- Protects the painted inner face of a conveyor's side guide, where cartons rub along at up to 1.8 m/s.
- The guide is 912 mm long. Its flat face ends 69 mm above the rollers, where a bend begins.
- The guides are 724 mm apart, and parcels up to 600 mm wide pass between them. The liner may take 2 mm on each side.
- A light beam crosses through a 10 mm hole, half-way along the guide and 40 mm above the rollers.
- A 30 kg parcel presses sideways with up to 206 N.
- No fixing may stand proud of the face, and no edge may catch a carton that arrives along the guide.
- One pattern has to fit both guides. 60 a year.

Cardboard wears paint away but hardly marks stainless steel, so a bright 1 mm sheet of 304 is enough. It takes 2 mm of the 724 mm in all. Laser cutting gives the whole outline, and the sheet stays flat.

The liner is 885 mm long. It stops 10 mm short of the guide where cartons leave and 17 mm short where they arrive, as the rounding takes 7 mm off its pointed tip. It runs from 6 to 69 mm above the rollers, clear of them below and up to the bend above.

Its leading end slopes back over 140 mm, so an upright carton edge meets it first at the tip. Left square, the sheet would meet it with a step of 1 mm there and could catch it. The tip and the slope are therefore ground on the carton side to a ramp 5 mm wide that leaves 0.2 mm at the edge. The corners are rounded to 2 mm.

Screw heads are ruled out, so the plain back is left for adhesive tape. It offers over 50,000 mm², far more than 206 N asks for. A 10 mm hole lets the light beam through. Being flat, the same pattern turns over for the other guide; half of the liners are ground on one face, as the program draws them, and half on the other.

CAD program (build123d, mm):

```python
"""Guide liner. x runs along the guide from its middle, against the cartons' travel; y is the height above the floor, with the rollers' tops at 800. The leading end, toward +x, slopes, and has a ramp on the carton side, +z; for the other guide the -z face is ground instead."""

from build123d import *

TOP = 800  # conveying height
THICK = 3
DISCHARGE_L = 912
DISCHARGE_TOP = TOP + 75
LINER_T, LINER_ZS, LINER_TAPER = 1, (TOP + 6, DISCHARGE_TOP - 2 * THICK), 140  # thickness, heights of the lower and upper edge, length of the slope
EYE_Z = TOP + 40
RAMP = (5, 0.2)  # ground on the tip and the slope: its width, and the thickness that it leaves at the edge


def outline(points, plane=Plane.XY, radius=0):
    """A polygon on a plane, with its corners rounded to the radius."""
    turning = sum(a[0] * b[1] - a[1] * b[0] for a, b in zip(points, [*points[1:], points[0]]))
    with BuildSketch(plane) as sketch:
        Polygon(*(points if turning > 0 else points[::-1]), align=None)
        if radius:
            fillet(sketch.vertices(), radius)
    return sketch.sketch


end, (low, high) = DISCHARGE_L / 2 - 10, LINER_ZS
with BuildPart() as liner:
    extrude(outline([(-end, low), (end, low), (end - LINER_TAPER, high), (-end, high)], radius=2), LINER_T / 2, both=True)
    with Locations((0, EYE_Z)):
        Hole(5)
    (width, edge), tip = RAMP, liner.part.bounding_box().max.X
    rise = LINER_T - edge
    wedge = [(-2 * width, LINER_T / 2 + rise), (width, LINER_T / 2 - 2 * rise), (width, LINER_T / 2 + rise)]  # (outward from the edge, z); it overshoots the sheet
    for x, outward in ((end, Vector(high - low, LINER_TAPER)), (tip, Vector(1, 0))):  # the slope, then the rounded tip
        section = Plane((x, low, 0), x_dir=outward, z_dir=outward.cross(Vector(0, 0, 1)))
        extrude(outline(wedge, section), 2 * LINER_TAPER, both=True, mode=Mode.SUBTRACT)

result = liner.part
```
